- Holds a protective glass dome over a drone's fisheye lens, and comes off when the glass is scratched.
- Heights are measured outward from the flange of the lens barrel, in mm.
- Barrel: M18 x 0.5 outside thread from 0 to 2.2.
- Glass: 18.92 across, with a flat underside 1.5 wide round its hollow, and a low upright rim.
- Lens under it: the front glass is 12.8 across, and stands 3.7 above the flange at its edge and 5.5 in the middle.
- A silicone gasket, 17.7 outside, 14.9 inside and 0.5 thick, lies between barrel end and glass, and wants about a fifth of squeeze.
- The housing round it has a 20.4 hole, and its skin lies up to 1.45 above the flange. The housing moves with the lens.
- The ring must cover that hole and stay out of a 200° view.
- Outdoors, knocks and grit; 300,000 a year.

The ring screws down until it seats on the barrel's flange, so the squeeze doesn't depend on the user's hand. The glass seat is 2.6 mm above the flange. That leaves 0.4 mm over the barrel's end for the 0.5 mm gasket, a squeeze of one fifth. The ring's thread is 17.46 mm across its crests and would drag on a 17.7 mm gasket at every fitting, so I ask the gasket's designer to bring it down to 17.3 mm outside. That still leaves 0.69 mm of its width under the glass's flat.

A 19.8 mm spigot passes through the housing's hole with 0.3 mm a side. Above it the rim widens to 22.6 mm to cover the hole, and starts at 1.6 mm, just clear of the skin. Its top slopes inward and ends 3.0 mm above the flange, level with the glass's edge, to stay out of the view. The edge of a 200° view falls 10° below level, so from the edge of the lens's front glass it passes the ring's top, 20.2 mm across, at 3.7 - 3.7 x tan 10° = 3.05 mm. A top at 3.3 mm would stand 0.25 mm into it. The glass sits in a 0.4 mm deep recess, where it is bonded. I ask the glass's designer to lower its upright rim from 0.7 to 0.4 mm to match.

Only 0.7 mm of the rim stands upright, so fingers could hardly unscrew it if it were smooth. Four notches in its edge, 1.5 mm wide and 0.6 mm deep, take a small key, which has to come with each spare glass. They still leave the hole covered by 0.5 mm.

A fine thread in a wall of 0.9 mm wants metal. I turn it from 6061-T6 tube in one chucking, so thread and glass seat share an axis, mill the notches with a driven 1.5 mm cutter, and anodise it black against reflections.

The model, in build123d, draws only the ring:

```python
"""Lens ring. Outward is +z, and the flange of the lens barrel is at z = 33.2."""

from build123d import *

RING_D, RING_W, RING_H, RING_EDGE, RING_CROWN_D = 22.6, 34.8, 1.4, 0.7, 20.2  # outer lens ring; its top stays out of a 200 degree view
NOTCHES, NOTCH_WIDTH, NOTCH_DEPTH = 4, 1.5, 0.6  # in the rim's edge, for a key
LENS_THREAD = 18
RING_BOTTOM, RING_SPIGOT_D, DOME_SEAT, DOME_SEAT_D = 33.2, 19.8, 35.8, 19.0

# M18 x 0.5 inside
with BuildPart() as ring:
    with BuildSketch(Plane.XZ):
        Polygon((LENS_THREAD / 2, RING_BOTTOM), (RING_SPIGOT_D / 2, RING_BOTTOM), (RING_SPIGOT_D / 2, RING_W), (RING_D / 2, RING_W), (RING_D / 2, RING_W + RING_EDGE),
                (RING_CROWN_D / 2, RING_W + RING_H), (DOME_SEAT_D / 2, RING_W + RING_H), (DOME_SEAT_D / 2, DOME_SEAT), (LENS_THREAD / 2, DOME_SEAT), align=None)
    revolve(axis=Axis.Z)
    # Only the rim reaches out as far as the notches
    with PolarLocations(RING_D / 2 - NOTCH_DEPTH, NOTCHES):
        Box(2 * NOTCH_DEPTH, NOTCH_WIDTH, RING_W + RING_H, align=(Align.MIN, Align.CENTER, Align.MIN), mode=Mode.SUBTRACT)

result = ring.part
```
